- Housing for the air controls of a lifting arm, hung on its upright head, 200 a year. Datum: centre of the back's outer face; x across, y up, z forward.
- Two brackets behind it take M8 screws at x ±25, y ±185.
- A valve plate, 168 × 354 mm, stands with its rear face at z = 8, on four points at x ±74, y ±168. Its valves and hoses reach z = 152.
- A hinged door, 200 × 420 mm, closes the front.
- Out of the top: an M32 conduit fitting at x 0, z 82, and an M25 hose fitting at x 65, z 112.
- Out of the bottom: three M20 fittings at x −71, 30 and 68, z 100, 100 and 109.
- On the +x side at z 80: an M20 fitting at y −68, a 12 mm button at −97, a 22 mm emergency stop at −135 and a 22 mm lever at −182.
- Contents and door weigh about 8 kg. Damp indoor air.

The box holds 8 kg and takes a hand hitting the stop, so thin sheet with folded walls is stiff enough. I use DC01, 1.52 mm thick, which folds to a tight radius and paints well. All holes are laser-cut in the flat blank, then the brake folds the four walls. No tooling is made for it, but the brake needs a segmented punch that reaches about 260 mm below the ram: as the last walls fold, those already up swing to 156 × √2 = 221 mm at the ram's middle, plus half the ram's thickness. The side walls are folded first, then the end walls.

The outside matches the door at 200 × 420 mm. The walls are 156 mm deep, which clears the highest hose by 4 mm. The side walls cover the edges of the end walls with a 0.25 mm gap; those corners are welded and dressed.

The back has four 9 mm holes for the bracket screws and four of 7.1 mm for pressed-in standoffs, which hold the valve plate. Fitting holes are 0.5 mm over their threads. The three hand controls sit in one column on the side wall.

The model, in build123d:

```python
"""Cabinet."""

from collections import namedtuple
from build123d import *

T1 = 1.52
CLEAR = {4: 4.5, 5: 5.5, 6: 6.6, 8: 9, 10: 11, 12: 13.5, 16: 17.5, 20: 22}  # ISO 273 clearance holes
Tray = namedtuple("Tray", "width height depth holes")  # sheet with four walls; a hole is (face, across, along or above the floor, diameter, and across its flats if it has any)


def corners(half_x, half_y):
    return [(a * half_x, b * half_y) for a, b in ((1, 1), (-1, 1), (-1, -1), (1, -1))]


PANEL_THREAD = 22
PANEL_HOLE = 22.5
GLAND_HOLE = 20.5
STANDOFF_HOLE = 7.1
BUTTON_THREAD = 12
BUTTON_HOLE = 12.3
CABINET_W = 200
CABINET_H = 420
CABINET_D = 156
CORNER_GAP = 0.25
CABINET_SCREWS, STANDOFFS = corners(25, 185), corners(74, 168)  # M8, M5
CONDUIT_THREAD = 32
LIFT_THREAD = 25
CONDUIT_GLAND, LIFT_GLAND, LOWER_GLANDS, PILOT_GLAND = (0, 82), (65, 112), [(-71, 100), (30, 100), (68, 109)], (-68, 80)
WALL_CONTROLS = {"Start": ("Button", "Button", BUTTON_THREAD, -97), "Emergency": ("Emergency", "Emergency", PANEL_THREAD, -135), "Lower": ("Set-down", "Set-down", PANEL_THREAD, -182)}
WALL_Z, CONTROL_HOLES = PILOT_GLAND[1], {BUTTON_THREAD: BUTTON_HOLE, PANEL_THREAD: PANEL_HOLE}
CABINET = Tray(CABINET_W, CABINET_H, CABINET_D, [
    *[("floor", x, y, CLEAR[8]) for x, y in CABINET_SCREWS], *[("floor", x, y, STANDOFF_HOLE) for x, y in STANDOFFS],
    ("top", *CONDUIT_GLAND, CONDUIT_THREAD + 0.5), ("top", *LIFT_GLAND, LIFT_THREAD + 0.5), *[("bottom", x, z, GLAND_HOLE) for x, z in LOWER_GLANDS], ("right", *PILOT_GLAND, GLAND_HOLE),
    *[("right", y, WALL_Z, CONTROL_HOLES[thread_d]) for _, _, thread_d, y in WALL_CONTROLS.values()]])


def channel_section(width, depth, thickness, radius, plane):
    with BuildSketch(plane) as sketch:
        RectangleRounded(width, 2 * depth, radius + thickness, align=(Align.CENTER, Align.MIN))
        with Locations((0, thickness)):
            RectangleRounded(width - 2 * thickness, 2 * depth, radius, align=(Align.CENTER, Align.MIN), mode=Mode.SUBTRACT)
        with Locations((0, depth)):
            Rectangle(2 * width, 2 * depth, align=(Align.CENTER, Align.MIN), mode=Mode.SUBTRACT)
    return sketch.sketch


def tray_hole(box, face, a, b):
    """The middle of a hole on a tray's outside, with Z pointing out."""
    return {"floor": Pos(a, b, 0) * Rot(180, 0, 0), "right": Pos(box.width / 2, a, b) * Rot(0, 90, 0),
            "top": Pos(a, box.height / 2, b) * Rot(-90, 0, 0), "bottom": Pos(a, -box.height / 2, b) * Rot(90, 0, 0)}[face]


def hole_section(d, flats=None):
    """A round hole; two flats keep what sits in it from turning."""
    with BuildSketch() as sketch:
        Circle(d / 2)
        if flats:
            Rectangle(2 * d, flats, mode=Mode.INTERSECT)
    return sketch.sketch


box = CABINET

bend = 2 * T1
with BuildPart() as piece:
    extrude(channel_section(box.width, box.depth, T1, T1, Plane.XZ), amount=box.height / 2 - bend, both=True)
    extrude(channel_section(box.height, box.depth, T1, T1, Plane.YZ), amount=box.width / 2 - bend, both=True)
    with BuildSketch(Plane.XY.offset(bend)):
        with GridLocations(box.width - T1, 0, 2, 1):
            Rectangle(T1, box.height)
        with GridLocations(0, box.height - T1, 1, 2):
            Rectangle(box.width - 2 * (T1 + CORNER_GAP), T1)
    extrude(amount=box.depth - bend)
    for face, a, b, *size in box.holes:
        extrude(tray_hole(box, face, a, b) * hole_section(*size), amount=bend, both=True, mode=Mode.SUBTRACT)

result = piece.part
```
